A two-pole breaker pokes its nose through the steel front of a control box, and the gap around it needs a neat frame that also guides the nose in during assembly.

Take the nose's axis as centre and the panel's back face as zero depth. The panel is 1.5 mm thick, with a window 45.5 wide and 52.5 high. The nose is 36 wide and 45 high, and ends 13.2 in front of the panel's face. The breaker's shoulders lie 5.3 behind zero and reach from 22.5 to 42 above and below centre, and can take light pressure. Two posts behind the panel leave 47.9 of width.

Mains terminals are close by, so the material must not feed a flame. Keep it within 6 mm of the panel's face, so that a gloved finger gets at the handle. 1,000 a year; there is money for one small, simple tool.

The frame is injection moulded in flame-retardant ABS. To keep the mould simple, without slides, everything must narrow in one direction, so the piece is widest at its back, and both outside and hollow taper towards the front.

It goes in from behind. The body is 45 x 52 mm, about 0.3 mm clear of the window on each side, and two ears 2 mm thick bring the height to 66 mm, so that they stop on the panel. Behind them 3.3 mm remains to the breaker's shoulders, room for squeezed sponge that holds the frame without screws. At 45 mm wide, the ears pass between the posts.

The hollow starts at 41.4 x 48.4 mm and funnels down to 36.8 x 45.8 mm at the front. The nose finds its own way in and ends with 0.4 mm on each side. The side walls are 1.8 mm thick. In front, a bevel rises to 4 mm above the panel and ends in a land 0.8 mm wide around the opening. The draft is 1 degree.

CAD program (CadQuery, mm):

```python
"""Breaker surround. A bevelled frame that goes through the panel from behind, as far as its two ears; its hollow leads the breaker's nose in.

z = 0 is the back of the ears, 2 mm behind the panel's back face, and z points to the front."""

from math import tan, radians
import cadquery as cq

SHEET = 1.5
POLE = 18
NOSE_H = 45
SURROUND_W, SURROUND_H, SURROUND_EDGE, SURROUND_T, SURROUND_LAND = 45, 52, 1.2, 4, 0.8
OPENING_W, OPENING_H = 2 * POLE + 0.8, NOSE_H + 0.8
SURROUND_WALL, EAR_SPAN, EAR_T, DRAFT = 1.8, 66, 2, 1


def rounded_rect(w, h, r):
    return cq.Sketch().rect(w, h).vertices().fillet(r).reset()


edge, top, lean = EAR_T + SHEET + SURROUND_EDGE, EAR_T + SHEET + SURROUND_T, tan(radians(DRAFT))
frame = (
    cq.Workplane("XY")
    .rect(SURROUND_W, SURROUND_H)
    .workplane(offset=edge)
    .rect(SURROUND_W - 2 * edge * lean, SURROUND_H - 2 * edge * lean)
    .workplane(offset=top - edge)
    .rect(OPENING_W + 2 * SURROUND_LAND, OPENING_H + 2 * SURROUND_LAND)
    .loft(ruled=True)
)
ears = cq.Workplane("XY").placeSketch(rounded_rect(SURROUND_W, EAR_SPAN, 2)).extrude(EAR_T, taper=DRAFT)

sections = [
    rounded_rect(w - 2 * inset, h - 2 * inset, 0.6).moved(cq.Location(cq.Vector(0, 0, z)))
    for z, w, h, inset in (
        (0, SURROUND_W, SURROUND_H, SURROUND_WALL),
        (edge - 0.7, SURROUND_W, SURROUND_H, SURROUND_WALL + edge * lean),
        (top - SURROUND_WALL, OPENING_W, OPENING_H, -SURROUND_WALL * lean),
        (top, OPENING_W, OPENING_H, 0),
    )
]
hollow = cq.Workplane("XY").placeSketch(*sections).loft(ruled=True)

result = frame.union(ears).cut(hollow)
```
